This duct turns the air from an engine's flywheel fan into the fins of the cylinder head. From the crank's axis in the cylinder's middle plane, with x along the crank, y across the bore and z along it, the fan cover's mouth lies at z = 125 mm, from x = 65 to 108 and y = −38 to 34; the fins end at x = 48, open from y = −86 to 58 and z = 129 to 181, and sheet tabs with M6 nuts face outward at x = 50.5, at y = 69, z = 142 and y = −96, z = 170. The intake's flange, 30 mm across, comes out at y = −34, z = 175, with ears at 43 mm centres on a line that falls at 65 degrees toward +y, and a lobe 24 mm across round y = −22, z = 170; and below y = 2, from x = 82 outward, the carburettor leaves room only up to z = 136; the head may reach an estimated 200 °C, the engine shakes, and 30,000 sets are built a year.

Air must leave one face and enter another at right angles to it, past a carburettor that stands in the way. Such a stepped hollow is one shot in an injection mould but several pressings in sheet. Glass-filled nylon PA6-GF30 takes the warmth beside the head; the part bolts to the sheet tabs, 2.5 mm clear of the fins.

- Below y = 2 the roof's outer 30 mm stay at z = 131 to 134, under the carburettor. Beside it the roof climbs at 36 degrees toward the head, and this taller way leads the air to the fins.
- Along the flank the room is 14.5 mm deep outside, with walls of 2 mm.
- The open edge follows most of the fan cover's wall with a gap of 1.4 mm. Both parts ride on the same engine, so no seal is needed. The saddle over the cover tapers by the cover's own 2 degrees. At 3.2 degrees the gap would narrow to 0.3 mm at the outer wall, less than the pressed cover and the moulding may stray, so some sets would touch and rub. At the cover's foot the saddle steps out, to pass the edge of its 3 mm flange with 1.4 mm as well.
- A cut-out passes the intake's flange with at least 1.4 mm to spare.
- Two ears 3 mm thick hold steel collars, which take the bolts' clamp so that the plastic does not creep.

The part in CadQuery (millimetres):

```python
"""Head cowl. Sits over the fan cover's mouth, shuts the open flank of the head's fins, and turns the air into them"""

import math
import cadquery as cq

GA20 = 0.91
GASKET = 0.5
WIDE_COLLAR_SEAT = 11.3
TILT = 25
PLATE_X = 58
INLET_X = 54
INLET_AT = (-34, 175)
INLET_THROAT = (-22, 170)
CARB_STUDS = 43
SHROUD_Y = 58
GUIDE_Y = -86
COWL_X, COWL_WALL, COWL_END, COWL_EAR, COWL_BOLTS = 50.5, 2, 181, 16, [(SHROUD_Y + 11, 142), (GUIDE_Y - 10, 170)]
SCROLL = [(122, 102, 85), (122, -20, 50), (70, -102, 70), (-69, -113, 24), (-107, -68, 30), (-136, 5, 25), (-90, 102, 30)]
FAN_COVER_X = 130
FAN_COVER_DRAFT = 2
INSULATOR_L = 12
CARB_X = INSULATOR_L + 2 * GASKET


def polar(r, degrees):
    return r * math.cos(math.radians(degrees)), r * math.sin(math.radians(degrees))


def rect(u0, u1, v0, v1, r=0):
    return [(u0, v0, r), (u1, v0, r), (u1, v1, r), (u0, v1, r)]


def corners(outline):
    """Each corner with its radius and the ways in and out."""
    points = [cq.Vector(*p[:2]) for p in outline]
    for k, p in enumerate(points):
        yield p, (*outline[k], 0)[2], (p - points[k - 1]).normalized(), (points[(k + 1) % len(points)] - p).normalized()


def closed(work, runs):
    """The wire through single points and three-point arcs, joined by lines."""
    for k, (start, *arc) in enumerate(runs):
        work = work.lineTo(start.x, start.y) if k else work.moveTo(start.x, start.y)
        if arc:
            work = work.threePointArc(*arc)
    return work.close()


def sketch(work, outline):
    runs = []
    for p, r, way_in, way_out in corners(outline):
        half = way_in.getAngle(way_out) / 2
        reach = r * math.tan(half)
        runs.append((p - way_in * reach, p + (way_out - way_in).normalized() * (r / math.cos(half) - r), p + way_out * reach) if r else (p,))
    return closed(work, runs)


def shifted(p, way_in, way_out, d):
    """A corner moved by d to the left of both its edges."""
    q = p + cq.Vector(-way_in.y - way_out.y, way_in.x + way_out.x) * (d / (1 + way_in.dot(way_out)))
    return q.x, q.y


def inset(outline, d):
    hand = math.copysign(1, sum(a[0] * b[1] - a[1] * b[0] for a, b in zip(outline, [*outline[1:], outline[0]])))
    return [(*shifted(p, a, b, d * hand), r and max(r - d * hand * math.copysign(1, a.cross(b).z), 0.5)) for p, r, a, b in corners(outline)]


def hull(work, *circles):
    """The wire of a band round circles (u, v, diameter), listed anticlockwise."""
    ways = [math.degrees(math.atan2(b[1] - a[1], b[0] - a[0]) - math.acos((a[2] - b[2]) / 2 / math.dist(a[:2], b[:2])))
            for a, b in zip(circles, [*circles[1:], circles[0]])]
    return closed(work, [[cq.Vector(u, v) + cq.Vector(*polar(d / 2, ways[k - 1] + share * ((ways[k] - ways[k - 1]) % 360))) for share in (0, 0.5, 1)]
                         for k, (u, v, d) in enumerate(circles)])


def flank(x):
    """The workplane across X at x."""
    return cq.Workplane("YZ", origin=(x, 0, 0))


def creases(body):
    """The edges at which two faces meet at an angle."""
    faces = body.faces().vals()
    found = []
    for edge in body.edges().vals():
        middle = edge.positionAt(0.5)
        normals = [face.normalAt(middle) for face in faces if any(edge.isSame(e) for e in face.Edges())]
        if normals[0].getAngle(normals[-1]) > math.radians(1):
            found.append(edge)
    return found


LEANED = 90 - TILT
COWL_ROOMS = [(rect(GUIDE_Y, SHROUD_Y, 129, COWL_END, 5), [(40, 90), (65, 90), (65, 164, 8), (54, 186), (40, 186)]),
              (rect(-56, SHROUD_Y, 100, COWL_END, 5), [(40, 90), (112, 90), (112, 131, 5), (82, 134, 12), (40, 162)]),
              (rect(2, SHROUD_Y, 100, COWL_END, 5), [(40, 90), (112, 90), (112, 131, 5), (40, 183)])]


def cowl_form(t):
    rooms = []
    for outline, roof in COWL_ROOMS:
        room = sketch(flank(COWL_X), inset(outline, t)).extrude(FAN_COVER_X - COWL_X, taper=1)
        room = room.intersect(sketch(cq.Workplane("XZ"), inset(roof, t)).extrude(600, both=True))
        rim = [e for e in creases(room) if e.positionAt(0.5).x > COWL_X + 1]
        rooms.append(room.newObject(rim).fillet(COWL_WALL + 1 - t))
    return rooms[0].union(rooms[1]).union(rooms[2])


def cowl_saddle():
    """The room of the fan cover and of the rim round its foot, 1.4 clear of both."""
    rim = sketch(flank(COWL_X), inset(SCROLL, -4.7)).extrude(PLATE_X + 4 - COWL_X, taper=FAN_COVER_DRAFT)
    cover = sketch(flank(PLATE_X + GA20), inset(SCROLL, -1.4)).extrude(FAN_COVER_X - PLATE_X - GA20, taper=FAN_COVER_DRAFT)
    return rim.union(cover).rotate((0, 0, 0), (1, 0, 0), -LEANED)


PORT_LOBE = (cq.Location((0, 0, 0), (1, 0, 0), LEANED)
             * cq.Location((0, INLET_THROAT[0] - INLET_AT[0], INLET_THROAT[1] - INLET_AT[1]))).toTuple()[0][1:]
PORT_FLANGE = [(-CARB_STUDS / 2, 0, 13.5), (*PORT_LOBE, 24), (CARB_STUDS / 2, 0, 13.5), (0, 0, 30)][::-1]
DUCT_FLANGE = 3

ears = (
    flank(COWL_X)
    .pushPoints([(y - math.copysign(6, y), z) for y, z in COWL_BOLTS])
    .slot2D(12 + COWL_EAR, COWL_EAR)
    .extrude(DUCT_FLANGE, taper=2)
)

seat = cq.Solid.makeCone(WIDE_COLLAR_SEAT / 2 - DUCT_FLANGE * math.tan(math.radians(1)), WIDE_COLLAR_SEAT / 2, DUCT_FLANGE)
seats = flank(COWL_X).pushPoints(COWL_BOLTS).eachpoint(lambda loc: seat.moved(loc), True)

port = (
    hull(flank(CARB_X), *[(y, z, d + gap) for (y, z, d), gap in zip(PORT_FLANGE, (3.5, 3.5, 7, 3.5))])
    .extrude(COWL_X - INLET_X - CARB_X, taper=1)
    .rotate((0, 0, 0), (1, 0, 0), -LEANED)
    .translate((INLET_X, *INLET_AT))
)

result = (
    cowl_form(0)
    .union(ears)
    .cut(cowl_form(COWL_WALL))
    .cut(cowl_saddle())
    .cut(seats)
    .cut(port)
)
```
